A cable from the tipping body pulls a cap on a pump's valve spool rearward at full tip. The part wanted here stops that cap at the hold position. Datum: the spool's axis at the valve housing's flat rear face; y up, z rearward, mm.

- Housing: two M6 threads at (±27.5, −17).
- Cap: 18.5 diameter, with a 27 flange in front whose rear face must stop at z 34.5. From there the cap moves up to 12.7 forward. The part is fitted after the cap, from behind.
- A 34 washer on the spool must reach the housing's face.
- Relief valve: a hexagon 46 across flats, at any angle, centred at y −62.3 and standing 68 out of the face. Keep clear of it.
- Load: 540 N rearward on the spool's axis.
- Mud and road salt.
- 3,000 a year.

The load acts 34.5 mm behind the only face that can carry it, and the cap needs free travel between. A channel of 5 mm S235 plate, laser-cut, bent twice, drilled and painted, spans that distance below the cap.

Its rear wall has a 19.5 mm hole, which slides over the 18.5 mm cap and stops the 27 mm flange. The foot has a cut-out of 18 mm radius, so the 34 mm washer reaches the housing.

The floor's underside lies at y = −33. The hexagon's corner reaches −62.3 + 26.6 = −35.7, so 2.7 mm stays clear.

The floor narrows from 66 mm at the screws to 44 mm at the wall, and is weakest there. The pull acts 30.5 mm above its middle: 540 × 30.5 / (44 × 5² / 6) = 90 MPa, against a yield of 235.

The inside bend radius is 5 mm. The 6.6 mm screw holes end only 2.7 mm short of the bend, where about 10 mm, twice the plate's thickness, would keep them round. So they aren't laser-cut, but drilled after bending, from the foot's front face.

The model, in FreeCAD:

```python
"""Stop bracket. Origin on the spool's axis at the rear face."""

import FreeCAD as App
import Part
from FreeCAD import Vector

WASHER_D = 34
CAP_Z = 31.5
CAP_D = 18.5
CAP_FLANGE_T = 3
BRACKET_T, BRACKET_R, BRACKET_DROP, BRACKET_TOP, FOOT_W, FOOT_TOP, WALL_W, WALL_CORNER = 5, 5, 28, 14, 66, -9, 44, 5
BRACKET_SCREWS = [(27.5, -17), (-27.5, -17)]
BRACKET_HOLE = 6.6
TOL = 1e-4


def prism(points, direction):
    """A solid from the corners of its closed profile."""
    return Part.Face(Part.makePolygon(points + points[:1])).extrude(direction)


def doubled(half):
    return half + [(-x, z) for x, z in half[::-1] if x]


def bore(shape, d, start, end, places=((0, 0),)):
    for x, y in places:
        shape = shape.cut(Part.makeCylinder(d / 2, end - start, Vector(x, y, start)))
    return shape


def bends(shape, y):
    """The edges across the bracket at this y."""
    return [e for e in shape.Edges if abs(e.CenterOfMass.x) < TOL and abs(e.CenterOfMass.y - y) < TOL]


t, r, wall, low = BRACKET_T, BRACKET_R, CAP_Z + CAP_FLANGE_T, -BRACKET_DROP

side = [(FOOT_TOP, 0), (low - t, 0), (low - t, wall + t), (BRACKET_TOP, wall + t), (BRACKET_TOP, wall), (low, wall), (low, t), (FOOT_TOP, t)]
bracket = prism([Vector(-FOOT_W / 2, y, z) for y, z in side], Vector(FOOT_W, 0, 0))
bracket = bracket.makeFillet(r + t, bends(bracket, low - t))
bracket = bracket.makeFillet(r, bends(bracket, low))

front = doubled([(FOOT_W / 2, 0), (FOOT_W / 2, t + r), (WALL_W / 2, wall - r), (WALL_W / 2, wall + t)])
bracket = bracket.common(prism([Vector(x, -FOOT_W, z) for x, z in front], Vector(0, 2 * FOOT_W, 0))).removeSplitter()

corners = [e for e in bracket.Edges if abs(e.CenterOfMass.y - BRACKET_TOP) < TOL and abs(abs(e.CenterOfMass.x) - WALL_W / 2) < TOL]
bracket = bracket.makeChamfer(WALL_CORNER, corners)

bracket = bore(bracket, WASHER_D + 2, 0, t)
bracket = bore(bracket, CAP_D + 1, wall, wall + t)
bracket = bore(bracket, BRACKET_HOLE, 0, t, BRACKET_SCREWS)

result = bracket
Part.show(result)
```
